The starboard side of a boat's equipment box is still open. It needs a wall that seals against the lid and carries the lid's hinge.

Datum: middle of the wall, on the deck; x along the wall, z up.

- End walls: aluminium, inner faces 523 mm apart, to be joined watertight. The deck is aluminium too.
- Lid seal: soft, 12 mm thick, lower face at z = 88.8 when shut; sink it by 25 to 35%.
- Hinge: fixed from outside with the lid shut, by M4 screws at x = 0, ±80 and ±160, z = 69.
- Tray ledge on the inner face: M5 screws at x = ±248, z = 14, and x = 0, z = 11.
- Worst load: 21 N on the edge of the open lid, 290 mm from the hinge pin. A stay at each end holds the lid back with 60 N.
- Rain, splashes and fresh water. 10 a year.

With both ends and the deck in aluminium, a flat plate of 1.5 mm 5052-H32 can be welded in along its foot and both ends. It needs no bends, so it is laser cut, 523 mm long to fit between the end walls. Its top edge is drawn square, but must be filed round before the wall is welded in, or it can cut the seal and the hands that reach into the box.

Its height is 92.4 mm. The top edge then sinks 3.6 mm into the seal, 30% of its thickness, with 0.6 mm to spare either way.

The hinge has to go on with the lid shut, when nobody can hold a nut inside. Its five holes are therefore 5.4 mm, for M4 nuts pressed in from the inner face before welding. The three ledge holes are 5.5 mm, for M5 screws from outside. All eight holes go right through, so hinge, ledge and screws are bedded in sealant to keep water out.

The open lid is the hard case, because the hinge then bends the wall about its welded foot. I estimate 40 MPa, under the 65 MPa or so at which this alloy yields beside a weld, so no stiffener is added. A load on the open lid should confirm it.

The part in build123d (millimetres):

```python
"""Hinge wall. The starboard wall, drawn lying flat: its height runs along y, and its thickness along z, inward from the outer face at z = 0.
The top edge is filed round, but drawn square"""

from build123d import *

SHEET = 1.5
CLEARANCE = {3: 3.4, 4: 4.5, 5: 5.5, 6: 6.6}
CLINCH = {4: (5.4, 7.9, 2), 5: (6.4, 8.7, 2), 6: (8.7, 11, 4)}  # shank, body, height
BOX_L = 526
BOX_SHEET, LID_SHEET = SHEET, 1.2
LID_TOP = 102
GASKET_T = 12
GASKET_SQUEEZE = 3.6
WALL_H = LID_TOP - LID_SHEET - GASKET_T + GASKET_SQUEEZE
WALL_SCREWS = [(-248, 14), (0, 11), (248, 14)]  # along the box from its middle, and height
HINGE_SKIRT = 13  # short, so that the pin lies 2.8 mm under the gasket's face and the lid shuts down onto the wall
HINGE_Z = LID_TOP - HINGE_SKIRT - 3
HINGE_HOLES = [-160, -80, 0, 80, 160]
WALL_LEAF_Z = HINGE_Z - 17
CUT = Mode.SUBTRACT

with BuildPart() as wall:
    with BuildSketch():
        Rectangle(BOX_L - 2 * BOX_SHEET, WALL_H, align=(Align.CENTER, Align.MIN))
        with Locations(*WALL_SCREWS):
            Circle(CLEARANCE[5] / 2, mode=CUT)
        with Locations(*[(x, WALL_LEAF_Z) for x in HINGE_HOLES]):
            Circle(CLINCH[4][0] / 2, mode=CUT)
    extrude(amount=BOX_SHEET)

result = wall.part
```
